- Joins a robot's forearm tube to the housing of its first wrist joint. Datum: the tube's axis, housing face z 0.
- Housing: recess Ø58 × 2; six M3 × 10 countersunk screws on Ø68 from 30°; two Ø3 × 12 dowels 35 from the axis at 60° and 240°, pressed into this part and standing 4 out on each side.
- Tube: end face at z 4, spigot Ø75.94 up to z 13.5, where it steps out. Twelve radial M3 × 8 countersunk screws at z 8.4, from 15°.
- A rubber band 1.5 thick covers the radial screws and must lie flush with Ø85.
- Cables pass inside Ø40.
- Bending 54 N m in use, 121 N m in a brake shock.
- Dealers undo the radial screws for service.
- 600 a year.

All its seats are round and share one axis, so the ring is turned from 6061-T6 tube, then drilled and painted. Only the disc's rim gets paint, and the rest is masked: spigot and collar have 0.03 mm of play a side, which a coat would fill.

A 4 mm disc, Ø85, sits between housing and tube. Its short spigot centres in the Ø58 recess. A 9 mm collar with a 3 mm wall takes the tube's end and stops 0.5 mm short of its step. The collar is Ø82 outside, which leaves exactly the band's 1.5 mm under Ø85. The bore is Ø50.

Countersunk holes hide both sets of screw heads. At 54 N m the worst radial screw carries 2 × 54 / (12 × 0.038) = 237 N, and it grips with about 345 N. The 121 N m shock asks 531 N, which friction alone doesn't hold. The countersunk heads must then bear too, and that needs a test.

The part in build123d (millimetres):

```python
"""Small link ring."""

import math
from typing import NamedTuple
from build123d import *

LEAD_IN = 0.5
SLIP = 0.03  # off a pilot's radius
PITCH = {2: 0.4, 2.5: 0.45, 3: 0.5, 4: 0.7, 6: 1, 8: 1, 10: 0.75, 20: 1.5}  # fine from M8 on
CLEARANCE = {2.5: 2.9, 3: 3.4, 4: 4.5, 6: 6.6, 10: 11}
SUNK_HEAD, SUNK = 2.24, 0.1  # ISO 10642: head across, x d, and how far it lies under the face


class Module:
    """Sizes of a joint module. Z is its axis, toward the cap; X is the axis of the side port."""

    def __init_subclass__(j):
        j.flange_front = j.ring - j.output
        j.flange_back = j.flange_front + j.flange
        j.collar = j.flange + COLLAR_OVER
        j.mouth = j.flange_front + j.collar + RUNNING_GAP
        j.collar_r = j.mouth_r - BAND
        j.band_r = j.collar_r - BAND_GRIP
        j.hub_front = j.flange_front - 4
        j.tube_front = j.hub_front - j.nose
        j.front_bearing = j.flange_back - 0.5 - BEARING_WIDTH
        j.rear_bearing = j.adapter_back - SEAL_WIDTH - 2 - BEARING_WIDTH
        j.adapter_front = j.rear_bearing - 3
        j.stator_front = j.adapter_back + 1
        j.stator_back = j.stator_front + j.stator_length
        j.deck = j.stator_back + 7.5
        j.radial_angles, j.axial_angles, j.output_angles = ([360 / count * (k + 0.5) for k in range(count)] for count in (j.radial_screws, j.ring_screws, OUTPUT_SCREWS))
        j.reducer_angles = REDUCER_HOLES[1:]  # a screw in every hole of the reducer's flange but the one over the cable pocket
        j.dowel_r, j.dowel_angles = j.flange_r - j.thread, (j.dowel_angle, j.dowel_angle + 180)
        j.seat_r = j.plate_bore_r + RING_SEAT
        j.port_face = Pos(j.port, 0, 0) * Rot(0, 90, 0)
        j.cable_notch = j.lead_slot[0] - 1.5
        j.guide_r = j.tube_r + 1.5
        j.head_r = j.pole_pairs * j.pole / math.pi - MASTER_LINE


BAND = 1.5
BAND_GRIP = 0.4
RUNNING_GAP = 0.5
COLLAR_OVER = 1.5
OUTPUT_SCREWS, REDUCER_HOLES = 16, range(0, 360, 30)  # the hole patterns of the SHG-2SO units
RING_SEAT = 2  # width of the rim by which the open brake's ring plate lies on the preload plate
BEARING_WIDTH = 7
SEAL_WIDTH = 4
MASTER_LINE = 1.8  # an encoder ring's master track runs this far outside the middle of its read head, the nonius track as far inside


class Small(Module):
    name, gear, bearing = "Small", 17, 6804
    rated, peak, speed = 34, 54, 225
    output, port = 59, 47
    mouth_r, belly_r, top_r, port_r, blend = 42.5, 45, 44, 42, 6
    housing_rim, cap_rim, top, cap_edge = 21, 29, 56, 6
    post_r, post_angles, post = 37.3, (60, 180, 300), 40
    ring, flange, flange_r, pilot_r = 4, 7.5, 38, 29
    thread, bolt_r, dowel_d, dowel_angle, radial_z = 3, 34, 3, 60, 4.4
    ring_screws, radial_screws = 6, 12  # class 10.9 at 2.3 kN: each grips with 345 N, and the peak torque asks 240 N of the worst
    ring_screw, radial_screw, output_screw, reducer_screw = 10, 8, 16, 30
    reducer_r, reducer_bolt_r, spline_rim_r, output_bolt_r = 40, 37, 30, 27  # seats and bolt circles of the unit SHG-17-2SO
    race_r, spline_r, spline_pilot_r = 31.5, 21.5, 33.3
    spline, race_front, race_back, reducer_back, adapter_back = 6.5, -42.5, -23.5, -21, -17.5
    front_o_ring, rear_o_ring = 46, 65
    journal_r, bearing_r, seal_r, tail_r, shaft_bore_r = 10, 16, 13, 9, 7.4
    tube_r, tube_bore_r, tube_press, nose, guide_screw = 7, 5.5, 0.02, 2.5, 16.5
    stator_r, stator_length, rotor_r = 30, 18, 16.5
    room_r, web_r, pocket = 41, 21, (33, 16, -13, 24)
    disc_r, disc_bore_r, plate_r, plate_bore_r, lift_r, pin_r = 25.5, 11, 28.5, 22.5, 21.5, 15.5
    lining_bore_r, ratchet_slip = 19.5, 3
    disc_spring = (20, 0.3, 1.2)  # 56 N, and the brake slips at 0.8 to 1.2 N m
    lever_y, pivot_x, solenoid_y = 19, -29.5, 31
    stack_r, stack_angles, encoder_r, board_r = 35, (37, 135, 265), 17.25, 39.5
    head, pole, pole_pairs = "iC-MU150", 1.5, 32
    lead_slot, stacker = (27.8, -7), (-16, -27)
    bus_in, bus_out, motor_plug, brake_plug = (13, 15), (-22, 4), (17, -22), (-20, 16)


class Holes(NamedTuple):
    """A set of like holes. Each place has its Z out of the metal; depth is that of the thread or the full diameter."""

    name: str
    places: list
    d: float
    depth: float
    tapped: bool = False
    reamed: bool = False
    through: bool = False
    sink: float = 0  # diameter of a countersink
    counter: tuple = ()  # diameter and depth of a counterbore or spot face
    slot: float = 0  # a milled slot is so much longer than wide, along its place's X

    @property
    def drill_d(self):
        return self.d - PITCH[self.d] if self.tapped else self.d - 0.2 if self.reamed else self.d

    @property
    def drill_depth(self):
        return self.depth + (0 if self.through else 1.5 * PITCH[self.d] + 0.1 if self.tapped else 0.6 if self.reamed else 0)


FLIP = Rot(180, 0, 0)


def polar(r, angle):
    return r * math.cos(math.radians(angle)), r * math.sin(math.radians(angle))


def axial(r, angles, z, down=False):
    return [Pos(*polar(r, a), z) * (FLIP if down else Location()) for a in angles]


def radial(r, angles, z):
    return [Rot(0, 0, a) * Pos(r, 0, z) * Rot(0, 90, 0) for a in angles]


def broken(corners):
    """The points of an outline of (r, z) corners, where (r, z, c) is chamfered by c."""
    points = []
    for k, (r, z, *c) in enumerate(corners):
        here = Vector(r, z)
        beside = (corners[k - 1], corners[(k + 1) % len(corners)])
        points += [tuple(here + (Vector(*p[:2]) - here).normalized() * c[0])[:2] for p in beside] if c else [(r, z)]
    return points


def turned(corners):
    with BuildPart() as part:
        with BuildSketch(Plane.XZ):
            Polygon(*broken(corners), align=None)
        revolve(axis=Axis.Z)
    return part.part


def slot_room(h):
    with BuildPart() as part:
        with BuildSketch():
            SlotCenterToCenter(h.slot, h.d)
        extrude(amount=-h.depth)
    return part.part


def drill(*sets):
    """Cuts sets of holes into the part that is being built."""
    for h in sets:
        r, pilot = h.d / 2, h.drill_d / 2
        mouth = [(h.sink / 2 + 0.2, 0.2), (r, r - h.sink / 2)] if h.sink else [(r, 0)]
        if h.counter:
            mouth = [(h.counter[0] / 2, 0), (h.counter[0] / 2, -h.counter[1]), (r, -h.counter[1])]
        foot = [(pilot, -h.depth), (pilot, -h.drill_depth)] if h.drill_depth > h.depth else []
        point = 0 if h.through else pilot * math.tan(math.radians(31))
        cutter = slot_room(h) if h.slot else turned([(0, mouth[0][1]), *mouth, (r, -h.depth), *foot, (0, -h.drill_depth - point)])
        add([place * cutter for place in h.places], mode=Mode.SUBTRACT)


def port_ring_outline(j):
    top = j.ring + j.collar
    return [(j.pilot_r - 4, -1.5), (j.pilot_r - SLIP, -1.5, 0.3), (j.pilot_r - SLIP, 0), (j.mouth_r, 0, LEAD_IN), (j.mouth_r, j.ring), (j.collar_r, j.ring),
            (j.collar_r, top), (j.flange_r, top, LEAD_IN), (j.flange_r, j.ring), (j.pilot_r - 4, j.ring, LEAD_IN)]


def port_ring_holes(j):
    sink = round(SUNK_HEAD * j.thread + 2 * SUNK, 1)
    return [
        Holes("screw holes", axial(j.bolt_r, j.axial_angles, j.ring), CLEARANCE[j.thread], j.ring, through=True, sink=sink),
        Holes("dowel holes", axial(j.dowel_r, j.dowel_angles, j.ring), j.dowel_d, j.ring, reamed=True, through=True),
        Holes("radial holes", radial(j.collar_r, j.radial_angles, j.ring + j.radial_z), CLEARANCE[j.thread], j.collar_r - j.flange_r + 0.3, through=True, sink=sink),
    ]


j = Small

with BuildPart() as part:
    add(turned(port_ring_outline(j)))
    drill(*port_ring_holes(j))

result = part.part
```
